- Holds all that reads a banknote from below, in register.
- Datum: the note floor's top; x from the middle, y along the path, z up. The floor is 1.5 mm steel, with openings at y = 27 (62 x 12 mm), 41 (63.6 x 8.6) and 53.5 (67 x 10). Screws, 2.9 mm, come down at (0, 13) and (±45, 59).
- Magnetic head: 60 x 14 x 8 mm body, foot at z = -10, y = 27. It yields 1 mm down on two springs, 4 mm across and 6 long, at x = ±22. An M3 screw sets it from below; leads leave at x = -12 to -15.
- Magnet: 60 x 5 x 3 mm at y = 41, close to the notes.
- Two 5 mm light sensors look up at (±29, 53.5).
- A 5 mm UV lamp and sensor aim at (0, 53.5, 0).
- Glass over all four: 66 x 9 x 1.5 mm, top at z = -0.1.
- Two leaf springs, 16 x 0.4 mm, clamped at x = ±45 behind y = 52, each loaded with about 8 N.

Steel would divert the magnet's field, and separate holders would be hard to line up, so everything sits in one ABS moulding under a 2.2 mm plate.

The head slides in a nest with 0.1 to 0.2 mm of play a side, since the nest has draft. Its springs stand round two posts, which stop it after 1 mm. The magnet is glued in from below under a 1 mm skin. That skin rises through the floor's opening to z = -0.1, so the magnet lies 1.1 mm below the path.

Tubes with 5.1 mm bores hold the light sensors upright, with their collars 8 mm under the plate's top. The UV pair leans 20° from each side, with its collars 15 mm from the spot, in a common well. A recess of 0.1 mm seats the glass.

Grooves 0.4 mm deep take the leaves, so that the bar clamps them flat against the floor. Ribs beneath stiffen the plate against their load.

The part in FreeCAD (millimetres):

```python
"""Sensor bar. Guides the magnetic head, holds the magnet, four optical parts and their glass, and clamps the leaves to the guide."""

import FreeCAD as App
import Part
from FreeCAD import Vector
from math import cos, radians, sin, tan

SIDES = (-1, 1)


def step(start, length, angle):
    return start[0] + length * cos(radians(angle)), start[1] + length * sin(radians(angle))


SHEET = 1.5
DRAFT = 1
PLAY = 0.2
CLEAR = 3.4
PILOT = 2.3
NIP_Y = 27
CORE_L = 10.8
SPACER_L = 7.2
FEED_X = [(k - 2.5) * (CORE_L + SPACER_L) for k in range(6)]
IDLER_X = FEED_X[-1]
AXLE_L = 16
LEAF_T = 0.4
LEAF_ROOT = 52
BEAM_Y = 53.5
HEAD_L = 60
HEAD_W = 14
HEAD_H = 8
HEAD_FOOT = -2 - HEAD_H
HEAD_GIVE = 1
HEAD_PINS = (-15, -12)
HEAD_SPRINGS = [(side * 22, NIP_Y) for side in SIDES]
HEAD_SPRING_L = 6
NEST_Z = HEAD_FOOT - HEAD_SPRING_L
BAR_SCREWS = [(0, 13), (-IDLER_X, 59), (IDLER_X, 59)]
MAGNET_Y, MAGNET, MAGNET_SKIN, MAGNET_RIM = 41, (HEAD_L, 5, 3), 1, 1.5  # as long as the head, and clear of the steel
BEAMS, BEAM_DEPTH, GLASS, SUNK = [(side * 29, BEAM_Y) for side in SIDES], 8, (66, 9, SHEET), 0.1  # notes wipe the glass, which lies 0.1 under their path
UV_TILT, UV_REACH, UV_WELL = 20, 15, (16.8, 6.6)  # lamp and sensor lean toward one spot on the note
EYE_SEAT = 5.1
EYE_GRIP = 3
EYE_TUBE = 8


def headings(spots, k):
    """The directions into and out of corner k."""
    a = spots[k] - spots[k - 1]
    b = spots[(k + 1) % len(spots)] - spots[k]
    return a.normalize(), b.normalize()


def outline(corners, z):
    """A closed wire at height z, from square corners (x, y, radius)."""
    spots, bends = [Vector(x, y, z) for x, y, _ in corners], []
    for k, (spot, (_, _, r)) in enumerate(zip(spots, corners)):
        a, b = headings(spots, k)
        middle = spot + (b - a) * (r * (1 - cos(radians(45))))
        bends.append((spot - a * r, middle, spot + b * r))
    edges = []
    for k, (_, _, r) in enumerate(corners):
        edges.append(Part.LineSegment(bends[k - 1][2], bends[k][0]).toShape())
        if r:
            edges.append(Part.Arc(*bends[k]).toShape())
    return Part.Wire(edges)


def shifted(corners, d):
    """The square corners moved d to the left of their run: inward, on a closed outline."""
    spots, out = [Vector(x, y, 0) for x, y, _ in corners], []
    for k, (spot, (_, _, r)) in enumerate(zip(spots, corners)):
        a, b = headings(spots, k)
        moved = spot + Vector(-a.y - b.y, a.x + b.x, 0) * d
        out.append((moved.x, moved.y, max(r - d * a.cross(b).z, 0.4) if r else 0))
    return out


def prism(corners, start, end):
    return Part.Face(outline(corners, start)).extrude(Vector(0, 0, end - start))


def drafted(corners, start, end, angle=DRAFT):
    """A prism that narrows from start to end."""
    far = shifted(corners, abs(end - start) * tan(radians(angle)))
    return Part.makeLoft([outline(corners, start), outline(far, end)], True, True)


def oblong(x0, x1, y0, y1, r=0):
    return [(x0, y0, r), (x1, y0, r), (x1, y1, r), (x0, y1, r)]


def rod(d, start, end):
    return Part.makeCylinder(d / 2, end - start, Vector(0, 0, start))


def post(d, start, end):
    """A round boss along z, d across at its end, with draft."""
    length = abs(end - start)
    root = d / 2 + length * tan(radians(DRAFT))
    return Part.makeCone(root, d / 2, length, Vector(0, 0, start), Vector(0, 0, end - start))


def magnet_room(t, r):
    x, y = MAGNET[0] / 2 + t, MAGNET[1] / 2 + t
    return oblong(-x, x, MAGNET_Y - y, MAGNET_Y + y, r)


def eye_seat():
    """Aims a 5 mm optical part, which is glued in, and opens out toward its lens."""
    grip = rod(EYE_SEAT, 0, EYE_GRIP)
    return grip.fuse(Part.makeCone(EYE_SEAT / 2, EYE_SEAT / 2 + 0.1, 9 - EYE_GRIP, Vector(0, 0, EYE_GRIP)))


def uv_well(t):
    x, y = UV_WELL[0] / 2 + t, UV_WELL[1] / 2 + t
    return oblong(-x, x, BEAM_Y - y, BEAM_Y + y, y - 0.4)


def uv_vee(reach):
    """All that lies above the two faces that stand square to lamp and sensor, so far from their spot."""
    keel = (0, -reach / cos(radians(UV_TILT)))
    x, z = step(keel, 16, UV_TILT)
    corners = [keel, (x, z), (x, 0), (-x, 0), (-x, z), keel]
    wire = Part.makePolygon([Vector(u, BEAM_Y - 10, w) for u, w in corners])
    return Part.Face(wire).extrude(Vector(0, 20, 0))


top, wide = -SHEET, IDLER_X + AXLE_L / 2 + 2.5
plan = [(35, 9, 3), (35, LEAF_ROOT, 1), (wide, LEAF_ROOT, 2), (wide, 66, 2)]
nest = oblong(-HEAD_L / 2 - PLAY, HEAD_L / 2 + PLAY, NIP_Y - HEAD_W / 2 - PLAY, NIP_Y + HEAD_W / 2 + PLAY, 0.4)

part = prism([*plan, *((-x, y, r) for x, y, r in plan[::-1])], top - 2.2, top)
part = part.fuse(drafted(shifted(nest, -2), top - 1, NEST_Z - 2, angle=0.6))
for x, y in BAR_SCREWS:
    part = part.fuse(post(6, top - 1, -10).translated(Vector(x, y, 0)))
for x in (-IDLER_X, IDLER_X):
    part = part.fuse(drafted(oblong(x - 0.9, x + 0.9, 52.5, 65.5, 0.4), top - 1, -9))  # ribs take the leaves' load
for x, y in BEAMS:
    part = part.fuse(post(EYE_TUBE, top - 1, top - BEAM_DEPTH).translated(Vector(x, y, 0)))

part = part.fuse(drafted(uv_well(2), top - 1, -UV_REACH - 2).common(uv_vee(UV_REACH)))
part = part.cut(drafted(uv_well(0), top, -UV_REACH - 2, angle=0.6).common(uv_vee(UV_REACH - 2)))

part = part.fuse(prism(magnet_room(MAGNET_RIM, 1), top, -SUNK))
part = part.cut(prism(magnet_room(0.1, 0), -10, -SUNK - MAGNET_SKIN))

part = part.cut(drafted(nest, top, NEST_Z, angle=0.6))
for x, y in HEAD_SPRINGS:
    part = part.fuse(post(2.8, NEST_Z, HEAD_FOOT - HEAD_GIVE).translated(Vector(x, y, 0)))
for x, d in ((0, CLEAR), (sum(HEAD_PINS) / 2, 7)):
    part = part.cut(rod(d, NEST_Z - 2, NEST_Z).translated(Vector(x, NIP_Y, 0)))

for x, y in BAR_SCREWS:
    part = part.cut(post(PILOT - 0.15, top, -10).translated(Vector(x, y, 0)))
for x, y in BEAMS:
    part = part.cut(eye_seat().translated(Vector(x, y, top - BEAM_DEPTH)))
for side in SIDES:
    part = part.cut(
        rod(EYE_SEAT, -UV_REACH - 1, -UV_REACH + 2.5)
        .rotated(Vector(0, 0, 0), Vector(0, 1, 0), -side * UV_TILT)
        .translated(Vector(0, BEAM_Y, 0))
    )

length, width = GLASS[0] + PLAY, GLASS[1] + PLAY
part = part.cut(Part.makeBox(length, width, SUNK, Vector(-length / 2, BEAM_Y - width / 2, top - SUNK)))
for x in (-IDLER_X, IDLER_X):
    part = part.cut(prism(oblong(x - AXLE_L / 2 - 0.1, x + AXLE_L / 2 + 0.1, 50, 70), top - LEAF_T, top))

result = part.removeSplitter()
Part.show(result)
```
